- Anchors a crawler's cable to its tail, and leads the tail over a pipe's rim when the crawler is hauled backwards into it.
- Datum: the cable's axis and the tail's flat rear face.
- Cable end: steel flange, 27 mm across and 3 mm thick, lying on that face. Ahead of it a 20 mm plug sits 16 mm deep in the tail; behind it follows a 21 mm rubber boot with ties 23.2 mm across.
- Tail: M3 clearance holes, with threads 16 mm further in, at 21 mm either side, 3.5 above and 23.5 below the axis.
- A cable bracket is bolted on behind, with M4 threads 19 mm either side, 10.5 below.
- All must pass a 100 mm pipe whose axis lies 20 mm below the cable's.
- Pull: 1000 N straight aft.
- Wet, washed down. 4 a year.

The flange has to be trapped without relying on rubber. I mill a block 22 mm thick from 304, with a recess 27.5 mm across and 3.05 mm deep in its front face.

A slot 25 mm wide, open at the top, lets the boot and its ties through. The flange then bears on a land about 1 mm wide round its lower half, some 41 mm²: 24 N/mm² on average at 1000 N. The plug keeps it from tipping.

Four M3 screws from the rear hold the block. The pull is nearer the upper pair, which takes 1000 x 23.5 / 27 = 870 N, or 435 N a screw: 86 N/mm². The bracket's M4 screws go in from the front, before the block is mounted.

Two legs reach down to 46.5 mm below the axis. Their undersides rise at 30° towards the rear, so a rim lifts the tail instead of catching it. The corners clear the pipe by 11 mm.

The part in build123d (millimetres):

```python
"""Tail post.

Y runs aft and Z up. The cable's axis lies at x = 0, z = 68.5, and the tail's rear face at y = 168.
"""

from math import radians, sin, tan
from build123d import *

RIGHT, LEFT = 1, -1
SIDES = (RIGHT, LEFT)
X = Vector(1, 0, 0)
Y = Vector(0, 1, 0)
CLEARANCE = {1.6: 1.8, 2: 2.4, 2.5: 2.9, 3: 3.4, 4: 4.5}  # ISO 273
COUNTERBORE = {2: 4.2, 2.5: 5, 3: 6, 4: 8}
FRAME_OUT = 27.5
TAIL_BOLT_U, TAIL_BOLT_Z = 21, (45, 72)
TAIL_REAR = 168
TAIL_LOW = 40
TAIL_Z = 68.5
POST_REAR, POST_LOW, POST_TOP, POST_LEG = 190, 22, 77, 17
POST_RAMP = 30  # under the legs: it leads them over a pipe's rim
BRACKET_BOLTS = [(-19, 58), (19, 58)]
BOOT_D = 21
ANCHOR_D, ANCHOR_THICK = 27, 3  # the steel flange on the cable's end


def outline(corners):
    """A face through corners (a, b), or (a, b, radius) where they are rounded."""
    ends, edges = [], []
    for before, corner, after in zip([corners[-1], *corners], corners, [*corners[1:], corners[0]]):
        here = Vector(corner[:2])
        back, on = (Vector(before[:2]) - here).normalized(), (Vector(after[:2]) - here).normalized()
        radius, half = corner[2] if len(corner) > 2 else 0, radians(back.get_angle(on)) / 2
        ends.append((here + back * (radius / tan(half)), here + on * (radius / tan(half))))
        if radius:
            edges.append(Edge.make_three_point_arc(ends[-1][0], here + (back + on).normalized() * (radius / sin(half) - radius), ends[-1][1]))
    edges += [Edge.make_line(a[1], b[0]) for a, b in zip(ends, [*ends[1:], ends[0]]) if (a[1] - b[0]).length > 1e-6]
    return Face(Wire(edges))


def both_ways(half):
    """Corners of one half, from the middle plane round to it, with their mirror image."""
    return [*half, *[(-corner[0], *corner[1:]) for corner in reversed(half)]]


def prism(along, start, end, shape, mode=Mode.ADD):
    """Extrudes corners or a face, drawn in (y, z) along X, in (x, z) along Y or in (x, y) along Z."""
    plane = Plane.YZ.offset(start) if along is X else Plane.XZ.offset(-start) if along is Y else Plane.XY.offset(start)
    with BuildSketch(plane) as section:
        add(outline(shape) if isinstance(shape, list) else shape)
    extrude(section.sketch, amount=end - start, dir=along, mode=mode)


def chamfered(section):
    """(radius, z) points of a turned section, which is given as (diameter, z) or (diameter, z, chamfer)."""
    corners, points = [Vector(corner[0] / 2, corner[1]) for corner in section], []
    for before, here, after, corner in zip([corners[-1], *corners], corners, [*corners[1:], corners[0]], section):
        points += [here + (other - here).normalized() * corner[2] for other in (before, after)] if len(corner) > 2 else [here]
    return [(point.X, point.Y) for point in points]


def turned(section, mode=Mode.ADD):
    """Revolves a turned section about Z."""
    with BuildSketch(Plane.XZ) as half:
        add(outline(chamfered(section)))
    revolve(half.sketch, axis=Axis.Z, mode=mode)


def holes(places, way, *steps):
    """Holes that run along way from places; steps are (diameter, depth) from the mouth down."""
    with BuildPart() as hole:
        turned([(0, steps[0][1]), *steps, *([(0, steps[-1][1])] if steps[-1][0] else [])])
    with Locations(*[Plane(Vector(place), z_dir=way) for place in places]):
        add(hole.part, mode=Mode.SUBTRACT)


def drilled(places, way, d, depth):
    holes(places, way, (d, 0), (d, depth))


def counterbored(places, way, d, sunk, depth):
    holes(places, way, (COUNTERBORE[d], 0), (COUNTERBORE[d], sunk), (CLEARANCE[d], sunk), (CLEARANCE[d], depth))


POST_SUNK, BRACKET_SUNK = 9, 4.5

with BuildPart() as post:
    cradle = BOOT_D / 2 + 2
    half = [
        (POST_LEG, TAIL_LOW, 5.5), (POST_LEG, POST_LOW, 2), (FRAME_OUT, POST_LOW, 2), (FRAME_OUT, POST_TOP, 2), (cradle, POST_TOP, 1),
        (cradle, TAIL_Z - cradle, cradle),
    ]
    prism(Y, TAIL_REAR, POST_REAR, both_ways(half))
    rise = (POST_REAR - TAIL_REAR) * tan(radians(POST_RAMP))
    prism(X, -FRAME_OUT, FRAME_OUT, [(TAIL_REAR, POST_LOW), (POST_REAR, POST_LOW), (POST_REAR, POST_LOW + rise)], Mode.SUBTRACT)
    drilled([(0, TAIL_REAR, TAIL_Z)], Y, ANCHOR_D + 0.5, ANCHOR_THICK + 0.05)  # traps the cable's flange
    counterbored([(way * TAIL_BOLT_U, POST_REAR, z) for way in SIDES for z in TAIL_BOLT_Z], -Y, 3, POST_SUNK, POST_REAR - TAIL_REAR)
    counterbored([(u, TAIL_REAR, z) for u, z in BRACKET_BOLTS], Y, 4, BRACKET_SUNK, POST_REAR - TAIL_REAR)

result = post.part
```
